The electrical cabinet of a quilting machine is a folded sheet-steel trough. This part closes its front end.

- The trough's end is 415 mm wide and 213 mm high outside, with outer bends of 4 mm radius. The datum is the middle of its lower edge.
- Six cables leave together, 70 mm left of the datum and 42 mm up, through a standard rubber grommet for a 50 mm hole.
- A fan in the opposite end, 95 mm left of the datum and 110 mm up, moves air along the servo drives. This end must let that air through on the same side.
- Live parts lie behind it: no opening may admit a 12.5 mm finger.
- It never needs to come off, as the cabinet opens at the top.
- 200 a year, in a linty room.

Since it never comes off, the front is a flat sheet welded to the trough, with no flanges or screws. I use 2 mm DC01, laser cut in one go with all its openings. The outline repeats the trough's end, 415 × 213 mm with 4 mm corners.

Air passes through five level slots, 22 mm apart, centred 118 mm left of the middle, so it crosses the cabinet on the fan's side. Each slot is 7 mm wide, well under the 12.5 mm limit, and 65 mm long. Together they open about 2,200 mm².

The 50 mm cable hole sits where the bundle leaves. The lowest slot clears it by 13 mm. There is no sixth slot below that one, as it would run into the hole's edge by about 4 mm, and the grommet would have no metal to grip at that point. Gaps round the cables must be sealed against fingers. The slots keep fingers out but not lint, so the cabinet needs blowing out at service. The sheet is powder coated after welding.

CAD program (FreeCAD, mm):

```python
"""Cabinet front."""

import FreeCAD as App
import Part
from FreeCAD import Vector

GROMMET_D = 50
CABINET = (415, 586, 213)
CABINET_T = 2
FRONT_HOLE = (-70, 42)
Y = Vector(0, 1, 0)


def holes(points, d, start, end):
    return [Part.makeCylinder(d / 2, end - start, Vector(x, start, z), Y) for x, z in points]


def slots(points, length, w, start, end):
    solids = []
    for x, z in points:
        x0, x1 = x - length / 2, x + length / 2
        z0, z1 = z - w / 2, z + w / 2
        a, b = Vector(x0, start, z0), Vector(x1, start, z0)
        c, d = Vector(x1, start, z1), Vector(x0, start, z1)
        outline = Part.Wire([
            Part.LineSegment(a, b).toShape(),
            Part.Arc(b, Vector(x1 + w / 2, start, z), c).toShape(),
            Part.LineSegment(c, d).toShape(),
            Part.Arc(d, Vector(x0 - w / 2, start, z), a).toShape(),
        ])
        solids.append(Part.Face(outline).extrude(Y * (end - start)))
    return solids


def cabinet_end():
    w, _, h = CABINET
    plate = Part.makeBox(w, CABINET_T, h, Vector(-w / 2, 0, 0))
    corners = [e for e in plate.Edges if e.BoundBox.YLength > CABINET_T / 2]
    return plate.makeFillet(2 * CABINET_T, corners)


part = cabinet_end()
part = part.cut(slots([(-118, 79 + 22 * k) for k in range(5)], 58, 7, 0, CABINET_T))  # one more below would cut into the cable hole
part = part.cut(holes([FRONT_HOLE], GROMMET_D, 0, CABINET_T))

result = part
Part.show(result)
```
